- Cover round the front of a robot's base. Datum: the rounded nose's vertical axis; heights from the floor.
- Side covers begin 90 mm behind the axis, outer faces 250 mm out. Their section, inward at height: 10 at 32, 0 from 60 to 184, 12.5 at 196.5 mm; where they meet this cover, their top edge is trimmed to 192.5 mm.
- Above: a plate at 197 mm, radius 236. Four lugs, bonded inside the cover at ±22° and ±86°, are screwed to it from below.
- Below: a bumper up to 58.5 mm, 445 mm wide, radius 251.
- Ahead: two round-ended charging strips, 76 × 18 mm, at 96 and 144 mm; six 10 mm sensors at 0° and ±7° (120 mm high), ±17° (94) and 0° (68).
- At ±60°: lamps, in openings from 150 to 177 mm high, 128 mm wide below and 156 above; the lamps are 0.3 mm smaller all round.
- Each side: 20 mm sensors 17 and 58 mm behind the axis, 147 high; a 10 mm one 37 behind, 160 high.
- Knocks, daily disinfectant. 150 a year.

A large, thin, curved cover at 150 a year suits vacuum forming: ABS over one form, then trimmed on a router. The sheet thins as it is drawn: 500 mm across the form becomes about 955 mm round it, so a 3 mm wall needs at least 3 × 955 / 500 = 5.7, so 6 mm sheet. The form's ends draw it further, so the wall is measured on a first piece before the year's sheet is ordered.

The form must release forwards. So the front is a half round of 248 mm radius, and the straight sides flare by 1.3°. That flare also brings them to 250 mm where the side covers begin, so the faces meet flush across a 1.5 mm gap.

The section follows the side covers', but at the seam runs 4 mm higher, to just under the plate, with its creases rounded to 4 mm so the hot sheet isn't stretched sharply. The inward-leaning edges also stiffen it.

Below 60 mm the skirt is cut away over 448 mm, which leaves 1.5 mm round the bumper; only short lower chamfers remain at the sides.

The strips' openings have 0.3 mm of play all round. Sensor holes are drilled to size in a jig. A groove 0.8 mm deep runs down under each lamp.

The part in FreeCAD (millimetres):

```python
"""Nose skirt.

The origin lies on the nose's axis, on the floor; the front looks toward -x.
NOSE_X, SKIRT_SEAM_X, SONAR_X and IR_X count from a point 330 behind that axis.
"""

import math
import FreeCAD as App
import Part
from FreeCAD import Vector

SIDES = (-1, 1)  # left, right
WALL = 3  # vacuum-formed ABS
SEAM = 1.5  # gap between two covers
INLAY = 0.3  # gap round a charging strip
NOSE_X = -330  # the nose's axis
TOWER_R = 250
HAIRLINE_W, HAIRLINE_DEEP = 1.5, 0.8  # groove under each lamp
SKIRT_R = 248
SKIRT_FLARE = 1.3  # draft of the nose skirt's sides
SKIRT_Z = (32, 60, 184, 196.5)  # lower edge, two creases, upper edge
SKIRT_TUCK, CREASE_R = 10, 4
SKIRT_SEAM_X = -241
BUMPER_Y = 222.5  # the bumper is the nose's lower chamfer, out to here
SKIRT_HAIRLINE = (77, 62, 145)  # seam under each front lamp: behind the lamp's middle, from, to
LAMP_ANGLE, LAMP_Z, LAMP_TOP, LAMP_BOTTOM = 60, (150, 177), 156, 128
STRIP_Z = (96, 144)
STRIP_W = 76
STRIP_H = 18
SONAR_D, SONAR_Z, SONAR_X = 20, 147, (-313, -272, 402, 446)
IR_D, IR_Z, IR_X = 10, 160, -293
DOCK_EYES = ((-7, 120), (0, 120), (7, 120), (-17, 94), (17, 94), (0, 68))  # angle, height

UP = Vector(0, 0, 1)


def polar(radius, angle):
    return radius * math.cos(math.radians(angle)), radius * math.sin(math.radians(angle))


def outward(angle, z=0, radius=TOWER_R):
    """The placement that touches the nose at that angle; its y points up and its z out."""
    x, y = polar(1, 180 + angle)
    return App.Placement(Vector(radius * x, radius * y, z), App.Rotation(Vector(-y, x, 0), UP, Vector(x, y, 0), "ZXY"))


def nose_flank(side, x, z):
    """The straight, slightly flared side of the nose skirt."""
    tangent = outward(-side * (90 - SKIRT_FLARE), z, SKIRT_R)
    x_dir = tangent.Rotation.multVec(Vector(1, 0, 0))
    return App.Placement(tangent.Base + x_dir * ((x - NOSE_X - tangent.Base.x) / x_dir.x), tangent.Rotation)


def stadium(length, height):
    r = height / 2
    s = length / 2 - r
    return Part.Face(Part.Wire([
        Part.LineSegment(Vector(-s, -r, 0), Vector(s, -r, 0)).toShape(),
        Part.Arc(Vector(s, -r, 0), Vector(s + r, 0, 0), Vector(s, r, 0)).toShape(),
        Part.LineSegment(Vector(s, r, 0), Vector(-s, r, 0)).toShape(),
        Part.Arc(Vector(-s, r, 0), Vector(-s - r, 0, 0), Vector(-s, -r, 0)).toShape(),
    ]))


NOSE_SONARS = [nose_flank(side, x, SONAR_Z) for side in SIDES for x in SONAR_X[:2]]
NOSE_EYES = [outward(angle, z, SKIRT_R) for angle, z in DOCK_EYES] + [nose_flank(side, IR_X, IR_Z) for side in SIDES]


def skirt_line(inset):
    """Points (inward, z) of the skirts' section, that far inside the skin."""
    bottom, low, high, top = SKIRT_Z
    tuck = math.atan2(SKIRT_TUCK, low - bottom)
    return [(SKIRT_TUCK + inset / math.cos(tuck), bottom), (inset, low + inset * math.tan(tuck / 2)),
            (inset, high - inset * math.tan(math.pi / 8)), (top - high + inset * math.sqrt(2), top)]


def crease(z, turn):
    """Three points (inward, z) of a rounded crease, from the upright skin to the slanted one."""
    centre = z - CREASE_R * math.tan(turn / 2)
    return [(CREASE_R * (1 - math.cos(a)), centre + CREASE_R * math.sin(a)) for a in (0, turn / 2, turn)]


def skirt_section():
    """The section at the very front of the nose."""
    def points(line):
        return [Vector(inward - SKIRT_R, 0, z) for inward, z in line]

    bottom, low, high, top = SKIRT_Z
    outer = points(skirt_line(0))
    inner = points(skirt_line(WALL))
    lower = points(crease(low, -math.atan2(SKIRT_TUCK, low - bottom)))[::-1]
    upper = points(crease(high, math.pi / 4))
    edges = [
        Part.LineSegment(outer[0], lower[0]).toShape(),
        Part.Arc(*lower).toShape(),
        Part.LineSegment(lower[2], upper[0]).toShape(),
        Part.Arc(*upper).toShape(),
    ]
    edges += Part.makePolygon([upper[2], outer[3]] + inner[::-1] + [outer[0]]).Edges
    return Part.Face(Part.Wire(edges))


def nose_wall():
    """The section led round the nose and back along both flanks."""
    end = SKIRT_SEAM_X + 2
    turn = 90 - SKIRT_FLARE
    section = skirt_section()
    wall = section.rotated(Vector(), UP, -turn).revolve(Vector(), UP, 2 * turn)
    flanks = []
    for side in SIDES:
        run = nose_flank(side, end, 0).Base - outward(-side * turn, 0, SKIRT_R).Base
        flanks.append(section.rotated(Vector(), UP, -side * turn).extrude(run))
    return wall.fuse(flanks).removeSplitter()


def lamp_block(depth):
    """The lamp's outline with rounded corners, that deep below its plane."""
    corners = [(-LAMP_TOP / 2, LAMP_Z[1]), (-LAMP_BOTTOM / 2, LAMP_Z[0]), (LAMP_BOTTOM / 2, LAMP_Z[0]), (LAMP_TOP / 2, LAMP_Z[1])]
    outline = Part.makePolygon([Vector(x, y, 0) for x, y in corners + corners[:1]])
    block = Part.Face(outline).extrude(Vector(0, 0, -depth))
    return block.makeFillet(2.5, [e for e in block.Edges if e.BoundBox.ZLength > depth / 2])


LAMPS = {side: outward(side * LAMP_ANGLE, 0, SKIRT_R + 1) for side in SIDES}


def skirt_hairline_floor():
    """Under a lamp's plane."""
    return round(math.sqrt((SKIRT_R - HAIRLINE_DEEP) ** 2 - SKIRT_HAIRLINE[0] ** 2) - SKIRT_R - 1, 1)


def drill(place, diameter, depth):
    """A drill that reaches that deep below the skin and as far out of it."""
    return Part.makeCylinder(diameter / 2, 2 * depth, Vector(0, 0, -depth)).transformed(place.toMatrix())


behind, low, high = SKIRT_HAIRLINE
seam_x = SKIRT_SEAM_X - NOSE_X - SEAM / 2
skirt = nose_wall().cut(Part.makeBox(SKIRT_R, 3 * SKIRT_R, 2 * SKIRT_R, Vector(seam_x, -1.5 * SKIRT_R, 0)))

cuts = []
for side, plane in LAMPS.items():
    cuts.append(lamp_block(30).transformed(plane.toMatrix()))
    upright = App.Placement(Vector(side * behind, (low + high) / 2, skirt_hairline_floor()), App.Rotation(UP, 90))
    hairline = stadium(high - low, HAIRLINE_W).extrude(Vector(0, 0, WALL))
    cuts.append(hairline.transformed((plane * upright).toMatrix()))
bumper_w = 2 * (BUMPER_Y + SEAM)
cuts.append(Part.makeBox(3 * SKIRT_R, bumper_w, SKIRT_Z[1], Vector(-1.5 * SKIRT_R, -bumper_w / 2, 0)))  # the bumper's place
for z in STRIP_Z:
    strip = stadium(STRIP_W + 2 * INLAY, STRIP_H + 2 * INLAY).extrude(Vector(0, 0, -20))
    cuts.append(strip.transformed(outward(0, z).toMatrix()))
cuts += [drill(place, SONAR_D, 10) for place in NOSE_SONARS]
cuts += [drill(place, IR_D, 10) for place in NOSE_EYES]
for tool in cuts:
    skirt = skirt.cut(tool)

result = skirt.removeSplitter()
Part.show(result)
```
